Two wheel carriers, left and right, rock on a common axis across the robot's base. Please design what they rock on; it must keep both in line.

Measured from the robot's middle plane, two aluminium pillars, each 20 thick with a reamed 16 mm hole and an M6 set screw, stand centred at ±93.8. Outside them sit the carriers, centred at ±120. Each has two flanged polymer bushes of 16 mm bore and measures 32 over the flanges. They swing up to 9 degrees and must stay on with a few tenths of side play. The tyres' inner faces are at ±145, so nothing may reach that far.

Allow for sill knocks: 400 N up at the tyre, 168 out, and 350 N up at the caster, 125 out, on each side. Indoor dust and floor cleaning, 2,000 robots a year, one set each.

One shaft right through both pillars keeps the carriers in line without any adjusting. It is turned from 20 mm free-cutting steel bar and nickel plated, as the bushes run on it dry.

The journals are 15.95 mm, to slide into the 16 mm holes and bushes. The full bar is left between the pillars, 167.6 long, so its shoulders set their spacing.

The worst bending is at a pillar's outer face, 103.8 out: 400 × 64.2 + 350 × 21.2 = 33 N m. On a 15.95 journal (398 mm³) that is 83 MPa, comfortable for this steel.

The shaft is 272.4 long and ends 0.2 mm outside the bushes' flanges. With another 0.2 at the pillar, a washer screwed hard against the end keeps each carrier on without clamping it. The M6 threads for that are 13 deep, and their core holes end well short of the loaded section.

CAD program (OpenSCAD, mm):

```openscad
// Pivot shaft.

$fn = 96;

PITCH = 1;  // M6
CARRIER_X = 120;
CARRIER_W = 30;
PIVOT_D = 16;
PIVOT_BAR = 20;
PIVOT_PILLAR = [20, 30];
JOURNAL_D = PIVOT_D - 0.05;
PIVOT_ROOM = CARRIER_W / 2 + 1.2;
PIVOT_END = CARRIER_X + PIVOT_ROOM;
JOURNAL_L = PIVOT_PILLAR[0] + 2 * PIVOT_ROOM;
END_THREAD = 13;  // depth of the M6 in each end of the shaft
CHAMFER = 0.5;
eps = 0.01;

// A cylinder centred on the origin, chamfered at both ends.
module chamfered_bar(d, length, c) {
    r = d / 2;
    h = length / 2;
    rotate_extrude()
        polygon([[0, -h], [r - c, -h], [r, c - h], [r, h - c], [r - c, h], [0, h]]);
}

// A hole from the origin down along -z.
module hole(d, depth) {
    translate([0, 0, -depth])
        cylinder(d = d, h = depth + eps);
}

// Tapped to depth, the core hole three pitches deeper.
module blind_thread(size, pitch, depth) {
    hole(size, depth);
    hole(size - pitch, depth + 3 * pitch);
}

// Along z from its middle. Both carriers swing on it, which keeps the wheels in line; its shoulders space the pillars.
module pivot_shaft() {
    difference() {
        union() {
            chamfered_bar(JOURNAL_D, 2 * PIVOT_END, CHAMFER);
            chamfered_bar(PIVOT_BAR, 2 * (PIVOT_END - JOURNAL_L), CHAMFER);
        }
        for (a = [0, 180])
            rotate([a, 0, 0])
                translate([0, 0, PIVOT_END])
                    blind_thread(6, PITCH, END_THREAD);
    }
}

pivot_shaft();
```
